A rubber contact strip, 22 mm high and 16 thick, runs round each end of a warehouse robot, and its four cut ends need closing. The datum is an M4 thread in the steel rail behind the strip, level with the strip's middle. The strip ends 29 mm to one side of it, and the skirt of the robot's shell begins 14 mm to the other. The part sits against the rail's face and must continue the strip's outline without standing out further, as it will scrape along racks and door frames. Left and right ends occur in equal numbers, 1200 parts a year in total.

I mould it in ABS as a hollow cap with 2.5 mm walls, open towards the rail. It is 40 long, 22 high and 16 deep, so it butts against the strip and stops 3 mm short of the skirt. Its outer edges are rounded by 3 mm so that they slide off what they scrape.

The shape is symmetrical about its long centreline. Turned over, the same piece fits the other side, so one cavity serves all four ends. The M4 screw sits in a slotted recess, 8.2 wide, with its head on a 3 mm floor, deep inside the outline. A post round the recess carries the clamping force straight to the rail, not through the thin front. All walls have 1.5° of draft, and the gate is at the end that the strip hides.

The part in CadQuery (millimetres):

```python
"""End block. A hollow cap that closes a contact strip; drawn about its screw, and the same either way up."""

import cadquery as cq

DRAFT = 1.5
CLEAR = {3: 3.4, 4: 4.5, 5: 5.5, 6: 6.6, 8: 9, 10: 11, 16: 17.5}
LIP_Y = 357
BUMPER_T = 16
BUMPER_H = 22
BUMPER_END_Y = 400
END_SCREW_Y = 371
END_SEAT = 3
END_SLOT = 7
END_BLOCK_L = BUMPER_END_Y - LIP_Y - 3


def end_slot(width, z=0):
    return cq.Workplane("XY", origin=(END_SLOT / 2, 0, z)).slot2D(END_SLOT + width, width)


def block(inset):
    outline = (
        cq.Sketch()
        .rect(END_BLOCK_L - 2 * inset, BUMPER_H - 2 * inset)
        .vertices()
        .fillet(3.5 - inset)
    )
    return (
        cq.Workplane("XY", origin=(BUMPER_END_Y - END_SCREW_Y - END_BLOCK_L / 2, 0, 0))
        .placeSketch(outline)
        .extrude(BUMPER_T - inset, taper=DRAFT)
    )


wall = 2.5
part = (
    block(0)
    .faces(">Z")
    .edges()
    .fillet(3)
    .cut(block(wall))
    .union(end_slot(12).extrude(BUMPER_T - 1, taper=-DRAFT))
    .cut(end_slot(8.2, END_SEAT).extrude(BUMPER_T, taper=-DRAFT))
    .cut(cq.Workplane("XY").circle(CLEAR[4] / 2).extrude(BUMPER_T))
)

result = part
```
